Each of the 12 slots in a spindle motor's stator needs a part that insulates 24 turns of enamelled copper from the steel core, at 220 V from an inverter and an estimated 115 °C. The core is 80 mm long; measured from the motor's axis, a slot is 5.6 mm wide at 16.2 mm radius and 9.6 mm wide at its floor at 23.7 mm, with 1 mm corner radii at the floor, and a separate wedge closes the inner side and reaches out to 19.2 mm radius. The wires bend away beyond both ends of the core into heads that reach 18 mm out, everything is varnished afterwards, and 5,000 motors a year take 60,000 pieces.

Sixty thousand simple insulators a year suit a flat strip, cut on a steel-rule die and folded to a U over a hot form. Aramid paper keeps its strength well above 115 °C and soaks up the varnish that fixes it.

The paper is 0.25 mm thick. Inverter spikes can double the 311 V peak, so it sees up to 622 / 0.25 = 2.5 kV/mm, far below what aramid paper withstands. It takes about a tenth of the slot's area; 0.5 mm paper would take a fifth, and that room is needed for copper.

The U follows the slot's floor, corners and sides. Its legs run the full depth to 16.2 mm radius, so the wedge laps inside them and leaves no bare steel beside the wires. The liner is 84 mm long. The 2 mm cuff at each end keeps the wires off the core's sharp stamped edge where they start to bend; longer cuffs would only lengthen the coils.

The part in CadQuery (millimetres):

```python
"""Slot liner."""

from math import cos, radians, tan
import cadquery as cq

CORE_L = 80
SLOTS = 12
TOOTH = 3
SLOT_IN = 16.2
SLOT_OUT = 23.7
SLOT_R = 1
PAPER_T = 0.25
CUFF = 2


def slot_half(r):
    """Half the width of a stator slot between parallel-sided teeth."""
    half = radians(180 / SLOTS)
    return r * tan(half) - TOOTH / 2 / cos(half)


def between_teeth(start, end, inset):
    corners = [(r, slot_half(r) - inset / cos(radians(180 / SLOTS))) for r in (end, start)]
    return [*corners, *[(r, -w) for r, w in corners[::-1]]]


def slot_shape(start, inset=0):
    return (
        cq.Workplane("YZ")
        .polyline(between_teeth(start, SLOT_OUT - inset, inset))
        .close()
        .extrude(CORE_L + 2 * CUFF)
        .edges("|X")
        .edges(">Y")
        .fillet(SLOT_R - inset)
    )


liner = slot_shape(SLOT_IN).cut(slot_shape(SLOT_IN, PAPER_T))

result = liner
```
